A serving robot's front castors hang under a 4 mm steel base plate, well ahead of the posts that carry the body. A stiffener on each side must bring their load back to the posts.

Datum: the plate's top, midway between two posts; distances run forward.
- Posts: 20 mm square, centred at +40 and -40. The stiffener lies against their outer faces and is joined to them.
- Plate slots: 4.4 x 16.4 mm, lengthwise, centred at 0 and +194.
- Castor pivot at +235. A 20 mm high cross member meets the stiffener there.
- Load on each stiffener at the pivot: 170 N steady, 300 N at worst, upward. Sag under the steady load below 0.5 mm.
- The castors' rocking arm passes under the front slot. It must be stopped 6.1 mm below the plate's top.
- Dry, indoors.
- 120 a year.

The load sits 185 mm ahead of the front post's face, so the moment there is 300 x 185 = 55,500 N mm. An upright strip of 4 mm mild steel, 30 mm high, has a section modulus of 600 mm³. That gives 92 MPa without counting the plate, and about 0.2 mm of sag at 170 N.

I laser-cut it flat, in the plate's own thickness and steel, so it welds easily. It runs from the rear post's back face to 12 mm past the pivot. Towards the front the moment fades, so the top slopes down to 20 mm over the last 80 mm, and still stands a little above the cross member where they meet.

Two 16 mm tabs locate it in the slots for welding. The rear one is 3.5 mm deep and stays within the plate. The front one reaches down 6.1 mm and so serves as the rocking arm's stop, which saves a separate piece.

The model, in build123d:

```python
"""Deck rib. Stands on the base plate beside two posts and carries the castors' load back to them; x runs to the rear from midway between the posts, so places ahead of it are negative, and y runs up from the plate's top. Its front tab reaches down as the rocker's stop."""

import math
from build123d import *

def tan(degrees):
    return math.tan(math.radians(degrees))


STEEL_T = 4
DECK_Z = 130  # underside of the base plate
DECK_TOP = DECK_Z + STEEL_T
TAB_HIGH = 3.5
POST = 20
POST_X = 95
POST_Y = 40
CASTOR_Y = -235
RIB_X = POST_X + (POST + STEEL_T) / 2
RIB_TAB = 16
RIB_TABS_Y = (-194, 0)
RIB_HIGH, RIB_END, RIB_SLOPE = 30, 20, 80
RIB_FRONT, RIB_BACK = CASTOR_Y - 12, POST_Y + POST / 2
SWING, SWING_TOP = 1.5, 125  # degrees each way, until the arm meets a deck rib's tab: one castor climbs 6 mm while the other stays down
SWING_STOP_Z = round(SWING_TOP + (RIB_X + STEEL_T / 2) * tan(SWING), 1)

with BuildPart() as rib:
    with BuildSketch() as outline:
        Polygon((RIB_FRONT, 0), (RIB_BACK, 0), (RIB_BACK, RIB_HIGH), (RIB_FRONT + RIB_SLOPE, RIB_HIGH), (RIB_FRONT, RIB_END), align=None)
        fillet(outline.vertices().filter_by_position(Axis.Y, 1, RIB_HIGH), 4)
        for y, deep in zip(RIB_TABS_Y, (DECK_TOP - SWING_STOP_Z, TAB_HIGH)):
            with Locations((y, 0)):
                Rectangle(RIB_TAB, 2 * deep)
    extrude(amount=STEEL_T / 2, both=True)

result = rib.part
```
